Each driven wheel of an indoor robot slides up and down on two upright rods, pressed to the floor by a coil spring round each rod. We need the piece between the top of the spring and the nut that trims it.

Heights are from the sliding guide's top face at mid travel:
- Spring: foot at 0, top at 70 mm; 24 mm outside, 19.4 mm inside at the least.
- Rod: 12 mm, threaded M12 in its upper part. The trimming nut, 18 mm across flats, bears on this piece from above.
- A rubber ring, 18 mm outside and 5 mm thick, sits on the rod from 10 to 15 mm. It ends the wheel's rise of 10 mm and needs a firm backing at 15 mm.
- Spring force: up to 135 N. On the rise stop: up to 400 N.
- The piece must keep the spring off the rod's thread, quietly.
- Yearly need: 200.

One turned piece can do three jobs: carry the spring, guide it and back the rubber ring. The spring's top is at 70 mm, with 5 mm of washers on it, and the ring's at 15, so a 60 mm spigot reaches from the rim to the ring.

The spigot is 18 mm across, as wide as the ring, and leaves 0.7 mm all round inside the tightest spring. On the rise stop its end, 16.8 mm across inside the chamfer, sees 400 / (π / 4 × (16.8² − 12.2²)) = 3.8 N/mm², little for acetal. Acetal also slides quietly on spring wire and does not mark the rod.

Above it, a rim 25 mm across and 4 mm thick covers the whole 24 mm coil and gives the nut a flat face. The 12.2 mm bore slips over rod and thread, so the nut alone sets the height. But it moves the rise stop too: each turn of trim would shift the ring's backing 1.75 mm from its 15 mm, and change the 10 mm rise by as much. The nut therefore stays where the rim's underside is at 75 mm, and steel washers between spring and rim, 18.5 mm inside and 24 mm outside, trim the force. Five of 1 mm put the spring's top at 70 mm; more press harder, and fewer press less. The stiffest spring gives about 2.5 N/mm, so the five can take some 12 N off it; one that still presses too hard must be changed for a shorter one. Before fitting, each spring is pressed on scales to the force it must give at mid travel, and washers make up its length to 75 mm. To trim it later, nut and seat must come off the rod. The nut bears at 79 mm, 5 mm higher than without washers, so the rod's designer is asked for thread up to 98 mm. A 0.6 mm chamfer on the spigot's end leads it into the coil. Everything is turned and drilled from bar.

The part in build123d (millimetres):

```python
"""Spring seat. Its spigot guides the spring and ends the wheel's rise.

z = 0 is the rim's underside, where the washers on the spring's top bear: 75 mm above the sliding guide's top face at mid travel.
"""

from build123d import *

FROM_FLOOR = (Align.CENTER, Align.CENTER, Align.MIN)
FROM_TOP = (Align.CENTER, Align.CENTER, Align.MAX)
SPRING_TRAVEL = 10
BUFFER_D = 18
BUFFER_H = 5
SPRING_H = 70
WASHERS_H = 5  # five of 1 mm; more or fewer trim the spring, and the nut stays
SEAT_FLANGE, SEAT_RIM, SEAT_BORE = 4, 25, 12.2
SEAT_SPIGOT = SPRING_H + WASHERS_H - SPRING_TRAVEL - BUFFER_H

with BuildPart() as part:
    Cylinder(BUFFER_D / 2, SEAT_SPIGOT, align=FROM_TOP)
    chamfer(part.edges().sort_by(Axis.Z)[0], 0.6)
    Cylinder(SEAT_RIM / 2, SEAT_FLANGE, align=FROM_FLOOR)
    Hole(SEAT_BORE / 2)

result = part.part
```
